- A helper walking behind an exoskeleton's wearer steadies him by two of these, one on each side of the pelvis.
- Lower end: stands upright in a socket of 22.2 mm bore, 22 mm deep. An M5 screw crosses the socket fore and aft, 10 mm above its bottom.
- Upper end: carries a foam grip for a 22 mm bar, 78 mm long, and above it a switch housing that slips 12 mm over the bar.
- The grip leans 18° toward the wearer's middle.
- The switch's wires, a twisted bundle of 2.7 mm, must pass down inside and out through the bottom.
- Load: 400 N fore and aft at mid-grip.
- Hands, sweat and wiping down; 200 a year.

Wires inside and a 22 mm grip call for a tube: 304 stainless, 22 × 2 mm, bent once and powder coated. The coat is 0.06 to 0.1 mm thick and the socket leaves only 0.1 mm a side, so the lowest 22 mm with the screw's hole, and the top 12 mm under the housing, are masked and stay bare.

From the bottom it runs 36 mm straight, so the bend stays clear of the socket. Then come 18° at a 66 mm radius, three tube diameters, and 92 mm straight. That last length holds the 78 mm grip and the housing's 12 mm, with 2 mm to spare.

Mid-grip stands about 73 mm above the socket's mouth. The pull gives 400 × 0.073 = 29 N m there, and on a section of 577 mm³ that is 51 MPa, about a quarter of the steel's yield. The 18 mm bore leaves the wires ample room.

One 5.3 mm hole crosses both walls 10 mm from the end. It is a close fit on the M5 screw, so the handle has little play to turn.

CAD program (CadQuery, mm):

```python
"""Handle."""

import math
import cadquery as cq

CLOSE_M5 = 5.3
HANDLE_D = 22
HANDLE_WALL = 2
HANDLE_SCREW = 10
HANDLE_FOOT = 36
HANDLE_R = 66
HANDLE_LEAN = 18
HANDLE_TOP = 92


def polar(radius, angle):
    return radius * math.cos(math.radians(angle)), radius * math.sin(math.radians(angle))


bend = [
    (HANDLE_R + x, HANDLE_FOOT + z)
    for x, z in (polar(HANDLE_R, 180 - HANDLE_LEAN / 2), polar(HANDLE_R, 180 - HANDLE_LEAN))
]
path = (
    cq.Workplane("XZ")
    .moveTo(0, 0)
    .lineTo(0, HANDLE_FOOT)
    .threePointArc(*bend)
    .polarLine(HANDLE_TOP, 90 - HANDLE_LEAN)
)
screw = (
    cq.Workplane("XZ")
    .moveTo(0, HANDLE_SCREW)
    .circle(CLOSE_M5 / 2)
    .extrude(HANDLE_D, both=True)
)
handle = (
    cq.Workplane("XY")
    .circle(HANDLE_D / 2)
    .circle(HANDLE_D / 2 - HANDLE_WALL)
    .sweep(path)
    .cut(screw)
)

result = handle
```
